Inside a sealed, dry brush drive, a hollow rotor joins a motor's magnets to a gearbox's input. Design the sleeve that both are glued to.

Datum: midway between its two bearings, z along the axis, toward the gearbox. The bearings are 6803 (17 × 26 × 5 mm), with inner rings from z 4 to 9 and −9 to −4. The magnet ring has a 17 mm bore and lies from z −34 to −22. The gear has a 17 mm bore and lies from z 9 to 19.5. The drive's 12 mm output shaft passes right through and turns 30 times slower, so it must not touch. The gearbox's output begins at z 19.8; the other side is free to z −40.

It turns at 6,000 rpm and carries 0.1 N m, 0.2 N m at peak. 120 a year.

All features are round and share one axis, and magnets and gear must run true to the bearings. So the sleeve is turned in a collet from both ends, in aluminium 6061-T6. It stays dry and needs no coating.

The 13 mm bore leaves 0.5 mm all round the slower shaft. A wall of 2 mm remains, plenty for 0.2 N m: at the magnets that is 24 N round the surface, spread over 640 mm² of glue.

The bearing seats are 17.006 mm, a light press. Between them stands a shoulder of 19.6 mm, from z −4 to 4, which sets both inner rings but stays clear of the outer ones. Outside the seats the diameter drops to 16.96 mm. That leaves a thin gap for glue, and lets the bearings slide freely up to their seats. The sleeve is 55 mm long and ends at z 19, 0.8 mm short of the gearbox's output.

CAD program (CadQuery, mm):

```python
"""Rotor sleeve."""

import cadquery as cq

DRIVE_WEB = 9
SLEEVE_SPAN = (-36, 19)
SLEEVE_BORE = 13
K5 = 0.006

(start, end), seat = SLEEVE_SPAN, (17 + K5) / 2

# (radius, z) corners, turned about z
profile = [
    (SLEEVE_BORE / 2, start),
    (8.1, start),
    (8.48, start + 0.4),
    (8.48, -DRIVE_WEB - 0.5),
    (seat, -DRIVE_WEB),
    (seat, 5 - DRIVE_WEB),
    (9.8, 5 - DRIVE_WEB),
    (9.8, DRIVE_WEB - 5),
    (seat, DRIVE_WEB - 5),
    (seat, DRIVE_WEB),
    (8.48, DRIVE_WEB + 0.5),
    (8.48, end - 0.4),
    (8.1, end),
    (SLEEVE_BORE / 2, end),
]

result = (
    cq.Workplane("XZ")
    .polyline(profile)
    .close()
    .revolve(360, (0, 0, 0), (0, 1, 0))
)
```
